Each phase of an indoor 12 kV breaker needs a housing that holds SF6, insulates (75 kV impulse) and carries the interrupter. From the pole's upright axis and the ground: the earthed frame lies 136 mm in front, with M10 bolts 140 mm apart at heights 86 and 176, and one on the axis at 468. Two Ø60 terminals leave rearward at 273 and 583; their flanges seat 100 mm behind the axis, with four M8 on a 92 mm circle. The interrupter, Ø110, is lowered in from above. At height 131 a Ø50 shaft cartridge enters from the front, 40 mm to the left, and an M12 pressure switch 35 mm to the right; they and the lower lid need earthing. Lids seal at heights 84 and 640 on rings of 124 mm bore. The gas is 2.8 bar above the air, and a disc bursts at 10. A fault pushes each terminal sideways with 2.9 kN. Yearly need: 1800.

Gas-tight, insulating and strong enough to stand on its bolts: cast epoxy does all three in one piece, and 1800 a year justify a pressure-gelation mould with the threaded inserts cast in.

The bore widens from 114 mm below to 120 at the top, so the core draws upward and the Ø110 interrupter passes. In a Ø150 column that leaves at least 15 mm of wall. Even at 10 bar it sees only 1.0 × 60 / 15 = 4 MPa; insulation and casting set the thickness.

Ribs stand out 15 mm to lengthen the creepage path, and taper from about 9 to 4 mm to leave the mould. Low down they circle only the rear half, because the neck to the frame fills the front.

A ribbed stay reaches the frame at 468 mm. It cuts the upper terminal's overhang from 407 mm, above the base bolts, to 115. Three pockets even out the thick neck and base. Recesses hold cast-in copper, which joins the cartridge, pressure switch and bottom lid to earthed bolts.

CAD program (CadQuery, mm):

```python
"""Pole case."""

from math import acos, atan2, cos, degrees, radians, sin
import cadquery as cq

O = cq.Vector(0, 0)


def polar(radius, angle, about=O):
    return about + cq.Vector(radius * cos(radians(angle)), radius * sin(radians(angle)))


def heading(a, b):
    return degrees(atan2(b.y - a.y, b.x - a.x))


def corners(x, y, about=O):
    return [about + cq.Vector(i * x, j * y) for j in (-1, 1) for i in (-1, 1)]


def circle_of(count, diameter, start=0, about=O):
    return [polar(diameter / 2, start + 360 * k / count, about) for k in range(count)]


def layer(start, thickness):
    return start, start + thickness


def thick(span):
    return span[1] - span[0]


def mid(span):
    return (span[0] + span[1]) / 2


WALL_Y = layer(195, 5)
DRAFT = 1
POLE_Y = 336
POLE_FRONT = WALL_Y[1] - POLE_Y
HEAD_W, HEAD_D, HEAD_Z = 180, 152, (606, 668)
BASE_Z, NECK_END, NECK_TOP = (72, 116), -15, 190
HEAD_R, BASE_R, NECK_R = 4, 12, 3
COLUMN_D, RIB_D, RIB_ROOT, RIB_TIP, RIB_PITCH = 150, 180, 9, 4, 14.7
HALF_RIB_Z = [191 - RIB_PITCH * k for k in range(5)]
RIB_Z = [490 - RIB_PITCH * k for k in range(19)] + [519.5] + [546.5 + RIB_PITCH * k for k in range(4)]
BORE_D = (114, 120)  # bottom, top
LID_W = 170
LID_D = 142
LID_R = 6
LID_T, BOTTOM_T = 28, 12  # the gas lifts the epoxy lid by 0.05, and by 0.2 as the disc bursts; its seal is squeezed 0.7
LID_SCREWS = corners(70, 56)
INSERT = {6: (9, 14), 8: (12, 18), 10: (16, 24), 12: (20, 16)}  # cast in: outside, length
TERMINAL_Z = (273, 583)
BOSS_D = 116
FLANGE_Y = layer(100, 10)
FLANGE_CIRCLE, FLANGE_DOWEL = 92, (6, 18)  # two dowels keep a terminal from rolling
FLANGE_BOLTS, FLANGE_DOWELS = circle_of(4, FLANGE_CIRCLE), circle_of(2, FLANGE_CIRCLE, 45)
TERMINAL_D = 60
POLE_SHAFT = cq.Vector(-40, 131)
GAS_PORT = cq.Vector(35, 131)
STAY_AT, STAY_D, STAY_RIB_D, STAY_RIBS = cq.Vector(0, 468), 48, 68, (16, 31)  # steadies the column against short-circuit forces
POLE_BOLTS = corners(70, 45, cq.Vector(0, POLE_SHAFT.y)) + [STAY_AT]
EARTH_LINK_AT, EARTH_LINK = POLE_BOLTS[1] + cq.Vector(0, 4), (2, 5)  # cast in between two inserts, it earths the bottom cover through a pole bolt
EARTH_LINK_Y = (POLE_FRONT + INSERT[10][1], LID_SCREWS[1].y - INSERT[6][0] / 2)
NECK_POCKETS = [((6, 54), (150, 182), 60), ((-8, 54), (80, 112), 55), ((61, 82), (106, 160), 95)]  # x, z and depth of the cores that even out the wall
SLEEVE_D = 50
SLEEVE_Y = (192, 306)
SLEEVE_SCREWS = circle_of(3, 66, 60)
STRAP_EYES = [(GAS_PORT, 12), (POLE_SHAFT + SLEEVE_SCREWS[0], 6), (POLE_BOLTS[2], 10)]  # places and threads of the inserts that the earth strap joins
STRAP_Y, STRAP_RIM = layer(POLE_FRONT + 8, 1), 2
SEAL_LEAD = (1, 4)
POLE_COLLAR_ROOM = 33
GAS_BORE = 10


def drill(body, plane, places, diameter, depth):
    """Flat-bottomed holes into a plane against its normal."""
    return body.cut(cq.Workplane(plane).pushPoints(places).circle(diameter / 2).extrude(-depth))


CASE_FRONT = cq.Plane((0, POLE_FRONT, 0), (1, 0, 0), (0, -1, 0))
CASE_ROOM_Z = (BASE_Z[0] + BOTTOM_T, HEAD_Z[1] - LID_T)
CASE_ENDS = [cq.Plane((0, 0, z), (1, 0, 0), (0, 0, way)) for z, way in zip(CASE_ROOM_Z, (-1, 1))]
CASE_BOSSES = [cq.Plane((0, FLANGE_Y[0], z), (0, 0, 1), (0, 1, 0)) for z in TERMINAL_Z]
CASE_INSERTS = [*[(seat, FLANGE_BOLTS, 8) for seat in CASE_BOSSES], *[(seat, LID_SCREWS, size) for seat, size in zip(CASE_ENDS, (6, 8))],
                (CASE_FRONT, [POLE_SHAFT + p for p in SLEEVE_SCREWS], 6), (CASE_FRONT, POLE_BOLTS, 10), (CASE_FRONT, [GAS_PORT], 12)]


def ribbed(workplane, root_d, tip_d, ribs, span, angle=360):
    """A round column about the workplane's y axis, with tapered, round-tipped ribs."""
    root, tip, tip_r = root_d / 2, (tip_d - RIB_TIP) / 2, RIB_TIP / 2
    spread = acos((RIB_ROOT - RIB_TIP) / 2 / (tip - (root - 2)))
    half_root = (RIB_ROOT / 2 - 2 * cos(spread)) / sin(spread)
    x, rise = tip + tip_r * cos(spread), tip_r * sin(spread)
    profile = workplane.moveTo(0, span[0]).lineTo(root, span[0])
    for at in sorted(ribs):
        profile = (
            profile.lineTo(root, at - half_root)
            .lineTo(x, at - rise)
            .threePointArc((tip + tip_r, at), (x, at + rise))
            .lineTo(root, at + half_root)
        )
    return profile.lineTo(root, span[1]).lineTo(0, span[1]).close().revolve(angle, (0, 0, 0), (0, 1, 0))


def make_pole_case():
    """Ribbed epoxy case with its crank room, about the pole's axis."""
    floor, ceiling = CASE_ROOM_Z
    column, half_column = [
        ribbed(cq.Workplane("XZ"), COLUMN_D, RIB_D, ribs, (BASE_Z[1], max(ribs) + RIB_PITCH + 1), angle)
        for ribs, angle in ((RIB_Z, 360), (HALF_RIB_Z, 180))
    ]
    head = (
        cq.Workplane("XY")
        .box(HEAD_W, HEAD_D, thick(HEAD_Z), centered=(True, True, False))
        .edges("|Z")
        .fillet(HEAD_R)
        .translate((0, 0, HEAD_Z[0]))
    )
    base = (
        cq.Workplane("XY")
        .box(HEAD_W, HEAD_D / 2 - POLE_FRONT, thick(BASE_Z), centered=(True, False, False))
        .edges("|Z and >Y")
        .fillet(BASE_R)
        .translate((0, POLE_FRONT, BASE_Z[0]))
    )
    neck = (
        cq.Workplane("XY")
        .box(HEAD_W, NECK_END - POLE_FRONT, NECK_TOP - BASE_Z[1], centered=(True, False, False))
        .edges("|Y and >Z")
        .fillet(NECK_R)
        .translate((0, POLE_FRONT, BASE_Z[1]))
    )
    stay = ribbed(cq.Workplane("XY", origin=(0, 0, STAY_AT.y)), STAY_D, STAY_RIB_D,
                  [POLE_FRONT + y for y in STAY_RIBS], (POLE_FRONT, 0))
    body = column.union(half_column).union(head).union(base).union(neck).union(stay)

    for x, z, depth in NECK_POCKETS:
        section = cq.Sketch().rect(thick(x), thick(z)).vertices().fillet(LID_R)
        body = body.cut(
            cq.Workplane("XZ", origin=(mid(x), POLE_FRONT, mid(z))).placeSketch(section).extrude(-depth, taper=DRAFT)
        )

    dowel_r, dowel_depth = FLANGE_DOWEL[0] / 2, FLANGE_DOWEL[1] - thick(FLANGE_Y) + 1
    dowel_hole = (
        cq.Workplane("XZ")
        .polyline([(0, 0), (dowel_r, 0), (dowel_r, -dowel_depth), (0, -dowel_depth - 0.3 * FLANGE_DOWEL[0])])
        .close()
        .revolve(360, (0, 0, 0), (0, 1, 0))
        .val()
    )
    for seat in CASE_BOSSES:
        body = body.union(cq.Workplane(seat).circle(BOSS_D / 2).extrude(-FLANGE_Y[0]))
        body = drill(body, seat, [O], TERMINAL_D + 0.4, FLANGE_Y[0])
        for place in FLANGE_DOWELS:
            body = body.cut(dowel_hole.moved(seat.location * cq.Location(place)))

    body = body.cut(
        cq.Workplane("XZ")
        .polyline([(0, floor), (BORE_D[0] / 2, floor), (BORE_D[1] / 2, ceiling), (0, ceiling)])
        .close()
        .revolve(360, (0, 0, 0), (0, 1, 0))
    )
    for z in (floor - LID_T, ceiling):
        body = body.cut(
            cq.Workplane("XY")
            .box(LID_W + 1, LID_D + 1, LID_T, centered=(True, True, False))
            .edges("|Z")
            .fillet(LID_R)
            .translate((0, 0, z))
        )

    body = drill(body, CASE_FRONT, [POLE_SHAFT], SLEEVE_D, SLEEVE_Y[1] - WALL_Y[1] + 1)
    # The taper at the mouth of a bore into which a seal is pushed.
    rise, length = SEAL_LEAD
    body = body.cut(
        cq.Workplane(obj=cq.Solid.makeCone(
            SLEEVE_D / 2 + rise, SLEEVE_D / 2, length,
            cq.Vector(POLE_SHAFT.x, POLE_FRONT, POLE_SHAFT.y), cq.Vector(0, 1, 0),
        ))
    )
    body = drill(body, CASE_FRONT, [POLE_SHAFT], POLE_COLLAR_ROOM, -POLE_FRONT)
    for seat, places, size in CASE_INSERTS:
        body = drill(body, seat, places, *INSERT[size])
    body = body.cut(make_earth_link()).cut(make_earth_strap())
    return drill(body, CASE_FRONT, [GAS_PORT], GAS_BORE, -POLE_FRONT)


def make_earth_link():
    return (
        cq.Workplane("XZ", origin=(EARTH_LINK_AT.x, EARTH_LINK_Y[1], EARTH_LINK_AT.y))
        .rect(*EARTH_LINK)
        .extrude(thick(EARTH_LINK_Y))
    )


def make_earth_strap():
    """Cast in round three inserts, it earths the pressure switch and the seal sleeve through a pole bolt."""
    strap = cq.Workplane("XZ", origin=(0, STRAP_Y[1], 0))
    for (a, _), (b, _) in zip(STRAP_EYES, STRAP_EYES[1:]):
        strap = (
            strap.pushPoints([(mid((a.x, b.x)), mid((a.y, b.y)))])
            .slot2D((b - a).Length + 2 * STRAP_RIM, 2 * STRAP_RIM, heading(a, b))
            .extrude(thick(STRAP_Y))
        )
    for place, size in STRAP_EYES:
        strap = strap.pushPoints([place]).circle(INSERT[size][0] / 2 + STRAP_RIM).extrude(thick(STRAP_Y))
    return strap


result = make_pole_case()
```
